A pump's ceramic piston, 10 mm in diameter, cannot take a spring or a hook directly. Design the piece on its rear end that does. Measure from that end. The drive pushes through a loose cup, whose flat floor lies 7 mm behind; its skirt, 17.5 mm inside, reaches forward to the datum. A return spring, 13.2 mm inside and 16.8 mm outside, surrounds the piston and presses rearward 4 mm behind the datum with 54 to 88 N. A fixed guide bush comes as close as 18 mm in front of the datum at the end of the stroke. At 275 bar the piston pushes back with 27.5 x 78.5 = 2.16 kN, up to 127 times a minute. Ceramic is brittle, so the cup must not bend it sideways. Traces of solvent may reach the piece. Order quantity is 600 a year.

Push and pull take separate ways through this part. The piston stands on the floor of a blind bore, 12 mm deep, and 7 mm of solid metal behind it carries the 2.16 kN to the cup. Adhesive in the 10.05 mm bore only has to draw the piston back: 88 / 377 = 0.23 MPa at most. A cross pin would need a hole in the ceramic.

The holder is turned from 316 stainless, which traces of solvent do not corrode.

A flange at the rear, 16.8 mm across and 3 mm thick, gives the spring its full width to press on. It has 0.35 mm of room all round in the cup's skirt. If the cup sits off centre, the flat faces slide on each other and the piston is not bent.

The body in front is 12.8 mm across and 16 mm long, and keeps the spring centred. At the end of the stroke it stops 6 mm short of the guide bush.

CAD program (build123d, mm):

```python
"""Piston holder. z runs rearward from its front end; the piston's rear end, the brief's datum, lies at z = 12."""

from build123d import *

RIM_L = 4
PISTON_D = 10
PISTON_L = 68
PISTON_Y = -30
GUIDE_L = 12
GUIDE_RIM = 2
PISTON_SPRING = dict(wire=1.8, outer=16.8, active_coils=8, free_length=48, fitted_length=32)  # 54 to 88 N
HOLDER_D = 12.8
HOLDER_L = 16
HOLDER_RIM = 3
GUIDE_Y = GUIDE_L - RIM_L
SPRING_Y = GUIDE_Y + GUIDE_RIM
HOLDER_Y = SPRING_Y + PISTON_SPRING["fitted_length"] - HOLDER_L
UP = (Align.CENTER, Align.CENTER, Align.MIN)
CUT = Mode.SUBTRACT
Z = Vector(0, 0, 1)


def steps(*rounds, z=0, mode=Mode.ADD):
    """Cylinders end to end along z, each as diameter and length."""
    for d, length in rounds:
        with Locations((0, 0, z)):
            Cylinder(d / 2, length, align=UP, mode=mode)
        z += length


def rims(piece, *places):
    """The circular edges of these diameters and heights."""
    circles = piece.edges().filter_by(GeomType.CIRCLE)
    return [e for e in circles for d, z in places if abs(2 * e.radius - d) < 0.01 and (e.arc_center - Z * z).length < 0.01]


with BuildPart() as holder:
    steps((HOLDER_D, HOLDER_L), (PISTON_SPRING["outer"], HOLDER_RIM))
    chamfer(rims(holder, (HOLDER_D, 0)), 0.4)
    steps((PISTON_D + 0.05, PISTON_Y + PISTON_L - HOLDER_Y), mode=CUT)

result = holder.part
```
